A folding chair needs a cross member that permanently joins its two front legs, whose flat inner faces are 456 mm apart, and on which the front of the seat rests. Two seat hooks, 24 mm wide with round seats for a 22 mm bar, sit 170 mm either side of the middle, where a small steel plate for the folding links is also attached; each hook pulls horizontally rearwards with up to 1,580 N when people lean on the arms, or presses down with 1,350 N and pulls with 400 N when someone sits on the seat's front edge. The chair is used indoors, its frame is in sight and gets knocked and wiped, and 30,000 are needed a year.

The hooks fix the outside at 22 mm, so the wall and the steel are mine to choose. Each hook pulls 58 mm from the leg's face. A 1.5 mm wall gives a section modulus of 464 mm³, so the stress is 1,580 × 58 / 464 ≈ 197 MPa. With someone on the seat's front edge, each hook's two forces combine to √(1,350² + 400²) ≈ 1,408 N, which gives 176. Mild steel yields at 235, only 1.2 times the larger stress; S355 yields at 1.8 times, so I take S355 and keep the thin wall.

The tube is sawn square to 456 mm and welded between the legs. The frame is then chromed as one piece, which suits knocks and cleaners. Welding closes both ends, so plating liquid would stay trapped inside. A 4 mm hole goes through both walls 13 mm from each end. I drill these holes vertically: the largest pull is horizontal, and it hardly stresses the top and bottom of the tube.

CAD program (CadQuery, mm):

```python
"""Front cross tube."""

import cadquery as cq

TUBE_T = 20
FRONT_Y = 238
CROSS_D, CROSS_WALL, DRAIN_D, DRAIN_Y = 22, 1.5, 4, 215  # cross tubes
leg_y = FRONT_Y
hole_d = DRAIN_D
hole_y = DRAIN_Y

tube = (
    cq.Workplane("XZ")
    .circle(CROSS_D / 2)
    .circle(CROSS_D / 2 - CROSS_WALL)
    .extrude(leg_y - TUBE_T / 2, both=True)
)
holes = (
    cq.Workplane("XY")
    .pushPoints([(0, -hole_y), (0, hole_y)])
    .circle(hole_d / 2)
    .extrude(CROSS_D, both=True)
)

result = tube.cut(holes)
```
